Each thruster of our underwater vehicle needs a ring round its propeller, carried by the motor. With four thrusters a vehicle, that's 240 rings a year.

Measure along the shaft from the front of the motor's can, positive toward the propeller. The can is 47 mm across behind zero. Its nose stays 47 mm to +3.5, then rounds off and tapers to 27 mm at +22. Four radial M3 screws enter the can at -4.5 mm, 90 degrees apart. The propeller is 76 mm across, its blades lie between +26 and +41, and it runs both ways at 4,500 rpm.

One thruster sits in a 98 mm round well. Two have only 97.3 mm, between a float and the stern bar, and the fourth faces a side plate at +60, which the ring may not reach. The ring should guide the flow, keep a small even gap at the tips and survive knocks. Each thruster makes up to 42 N.

A close tip gap needs a stiff ring, and 240 equal pieces a year can carry a simple mould. I choose PA6 with 30% glass, moulded in one piece: a collar, four struts and the nozzle.

The nozzle runs from +18 to +54. A rounded bell mouth 95 mm across leads into a 78 mm throat at +29, which opens to 80 mm at the end. That slope guides the jet and serves as mould draft. At the blades it leaves about 1.3 mm at the tips.

The collar slides over the can from -12 to +4, with 3.1 to 3.4 mm of wall. Four screws hold it, placed between the struts so that a driver reaches them. The struts are only 2 to 3.2 mm thick, edge-on to the flow, and taper for release.

The two mould halves part along the struts' trailing edges. The screw holes lie across that direction, so they are drilled in a jig afterwards and the tool needs no slides.

CAD program (FreeCAD, mm):

```python
"""Duct."""

import math
import FreeCAD as App
import Part
from FreeCAD import Vector

CLEAR = {2: 2.4, 3: 3.4, 4: 4.5, 5: 5.5, 6: 6.6}
SPIGOT_SCREW = 4.5
CAN_D = 47
NOSE_SCREWS = (45, 135, 225, 315)
PROP_D = 76
DUCT_D, DUCT_Z, DUCT_L, THROAT_Z, DUCT_HUB_D, DUCT_HUB, STRUTS = 95, 18, 36, 29, 54, (-12, 4), 4


def outline(*corners):
    """A polygon in the XZ plane. A third number rounds that corner."""
    points = [Vector(c[0], 0, c[1]) for c in corners]
    bends = []
    for i, corner in enumerate(corners):
        p = points[i]
        if len(corner) == 2:
            bends.append((p,))
            continue
        radius = corner[2]
        a = (points[i - 1] - p).normalize()
        b = (points[(i + 1) % len(points)] - p).normalize()
        half = a.getAngle(b) / 2
        start = p + a * (radius / math.tan(half))
        end = p + b * (radius / math.tan(half))
        middle = p + (a + b).normalize() * (radius / math.sin(half) - radius)
        bends.append((start, middle, end))
    edges = []
    for i, bend in enumerate(bends):
        edges.append(Part.LineSegment(bends[i - 1][-1], bend[0]).toShape())
        if len(bend) == 3:
            edges.append(Part.Arc(*bend).toShape())
    return Part.Face(Part.Wire(edges))


def turned(*corners):
    """A round piece, from the corners (diameter, z) of its half section."""
    section = outline(*[(c[0] / 2, *c[1:]) for c in corners])
    return section.revolve(Vector(0, 0, 0), Vector(0, 0, 1), 360)


def polar(r, angle):
    return r * math.cos(math.radians(angle)), r * math.sin(math.radians(angle))


def duct_moulding():
    throat, end, (foot, top) = PROP_D + 2, DUCT_Z + DUCT_L, DUCT_HUB
    side = outline((25.5, foot + 2), (DUCT_D / 2 - 1.5, DUCT_Z - 2, 4), (DUCT_D / 2 - 1.3, DUCT_Z + 1), (throat / 2 + 1, THROAT_Z - 3), (throat / 2, THROAT_Z),
                   (DUCT_HUB_D / 2, top), (25.5, top))
    strut = side.translated(Vector(0, -2, 0)).extrude(Vector(0, 4, 0))
    section = Part.Face(Part.makePolygon([Vector(0, -1, foot), Vector(0, 1, foot), Vector(0, 1.6, THROAT_Z), Vector(0, -1.6, THROAT_Z), Vector(0, -1, foot)]))
    strut = strut.common(section.extrude(Vector(DUCT_D, 0, 0)))  # draft

    nozzle = turned((throat, THROAT_Z), (throat + 0.7, DUCT_Z + 4.5, 8), (DUCT_D - 5, DUCT_Z, 4), (DUCT_D, DUCT_Z), (DUCT_D - 0.2, DUCT_Z + 2.8, 1.5),
                    (throat + 8, DUCT_Z + 6.5, 5), (throat + 7, end, 1), (throat + 2, end, 1))  # the nozzle, with its bell mouth
    hub = turned((CAN_D + 0.5, foot), (DUCT_HUB_D - 0.3, foot, 1.5), (DUCT_HUB_D, top), (CAN_D + 0.2, top))
    struts = [strut.rotated(Vector(0, 0, 0), Vector(0, 0, 1), i * 360 / STRUTS) for i in range(STRUTS)]
    return nozzle.fuse([hub] + struts).removeSplitter()


duct = duct_moulding()
holes = [Part.makeCylinder(CLEAR[3] / 2, 6, Vector(*polar(DUCT_HUB_D / 2, a), -SPIGOT_SCREW), Vector(*polar(-1, a), 0))
         for a in NOSE_SCREWS]
duct = duct.cut(holes)

result = duct
Part.show(result)
```
